Eight a year, all for one robot. Each holds an ultrasonic transducer in an aluminium box and keeps the two apart electrically: the transducer carries about 400 V during a ping.

Datum: the outside of the box's front wall, measured inward. The wall is 1.5 mm thick with a 43 mm hole. The box is 53 x 77 mm inside. The transducer is 38.4 mm across and 8 mm deep, is glued in, and needs a clear view 33 mm wide. Two contact tags stand another 4 mm out of its back.

Behind it lies a circuit board, its front at 34.4 mm, with parts up to 20 mm tall. Two M4 screws, 30 mm above and below the centre, come through the front wall, your part and the board, and clamp all three. Dry indoor use.

It has to insulate, and eight pieces never pay for a mould, so I have it sintered in PA12. That also lets ring, arms and posts be one piece.

The transducer sits in a 38.7 mm bore, against a lip at the front with a 35 mm opening. The nose round it is 42.4 mm across and passes through the box's hole, so 1.8 mm of nylon stands between transducer and metal all round. It stands 1.5 mm proud of the box. Behind the wall a 47 mm flange, 6 mm thick, keeps the holder from being pushed out.

From the flange two arms reach the screws. There, posts of 10 mm run back 32.9 mm to the board, so they set its distance and take the clamping force. The board's tall parts keep 6.9 mm to the flange and, in depth, 2.4 mm to the transducer's live tags. The screw holes are 4.8 mm, wide enough that rough sintered walls do not catch an M4.

CAD program (CadQuery, mm):

```python
"""Sonar holder. z points forward, out of the box, and y up; the brief's datum, the outside of the front wall, is z = 41 (SONAR_DEEP)."""

import cadquery as cq

SHEET = 1.5
SONAR_DEEP = 41
SONAR_SCREW = 30
TRANSDUCER_D = 38.4  # electrostatic transducer, series 600
BOARD_T = 1.6


def rod(d, z0, z1, spots=((0, 0),)):
    return cq.Workplane("XY", origin=(0, 0, z0)).pushPoints(spots).circle(d / 2).extrude(z1 - z0)


def slab(length, width, r, z0, z1):
    return cq.Workplane("XY", origin=(0, 0, z0)).rect(length, width).extrude(z1 - z0).edges("|Z").fillet(r)


sonar_screws = [(0, -SONAR_SCREW), (0, SONAR_SCREW)]

wall = SONAR_DEEP - SHEET
result = (
    rod(47, wall - 6, wall)
    .union(rod(42.4, wall, SONAR_DEEP + 1.5))
    .union(slab(12, 2 * SONAR_SCREW + 11, 5, wall - 6, wall))
    .union(rod(10, 5 + BOARD_T, wall, sonar_screws))
    .cut(rod(TRANSDUCER_D + 0.3, wall - 6, SONAR_DEEP))
    .cut(rod(35, wall, SONAR_DEEP + 1.5))
    .cut(rod(4.8, 0, wall, sonar_screws))
)
```
